- Outer wall of a weatherproof chain case on a robot's swinging arm. It is the widest point of the robot and gets scraped.
- It closes a band of 2 mm aluminium whose outside runs round two 56 mm radii, 212 mm apart. The joint must be watertight and permanent.
- Four posts with M5 threads stand inside. From the first radius's centre, along the long axis, they are at 73 and 135 mm, each 15.5 mm either side of it.
- Pulled down on the posts, the case squeezes a foam seal at the band's far edge. That takes about 300 N in all, spread evenly.
- The chain wheels' end washers turn 2 mm below the posts' tips.
- Overall width is limited, so keep it thin.
- 100 a year.

A flat sheet closes the band with the least width. I use 2 mm 5052-H32: it welds well to the aluminium band, and equal thickness heats evenly, so the seam does not burn through on one side. This alloy also resists wet and salt where the coat gets scraped.

The outline matches the band's outside exactly, 324 × 112 mm, so the weld lies on an outer corner that can be dressed smooth. Scrapes then find no lip to catch.

Four 5.5 mm holes take the M5 screws. They stand near the middle of the length, and the posts stop the sheet at a set height. The foam needs only 75 N a screw, so the sheet stays flat and does not bow onto the turning washers.

These holes open into the case, and water can creep under a plain screw head and through the 0.25 mm gap round its shank. So each head is bedded in a ring of neutral-cure silicone sealant, laid afresh whenever the case is fitted; unlike a sealing washer, it adds no width. This kind gives off no acid that would attack the aluminium.

It is laser-cut with its holes in one pass, then coated together with the band after welding.

The part in CadQuery (millimetres):

```python
"""Case face."""

import cadquery as cq

CLEAR = {3: 3.4, 4: 4.5, 5: 5.5, 6: 6.6, 8: 9, 10: 11, 12: 13}

SHEET = 2
CHEEK_R = 56
CASE_LENGTH = 212
CASE_R = CHEEK_R
CASE_SCREWS = [(u, v) for u in (73, 135) for v in (-15.5, 15.5)]

result = (
    cq.Workplane("XY")
    .center(CASE_LENGTH / 2, 0)
    .slot2D(CASE_LENGTH + 2 * CASE_R, 2 * CASE_R)
    .extrude(SHEET)
    .faces(">Z")
    .workplane(origin=(0, 0, 0))
    .pushPoints(CASE_SCREWS)
    .hole(CLEAR[5])  # each screw's head is bedded in sealant
)
```
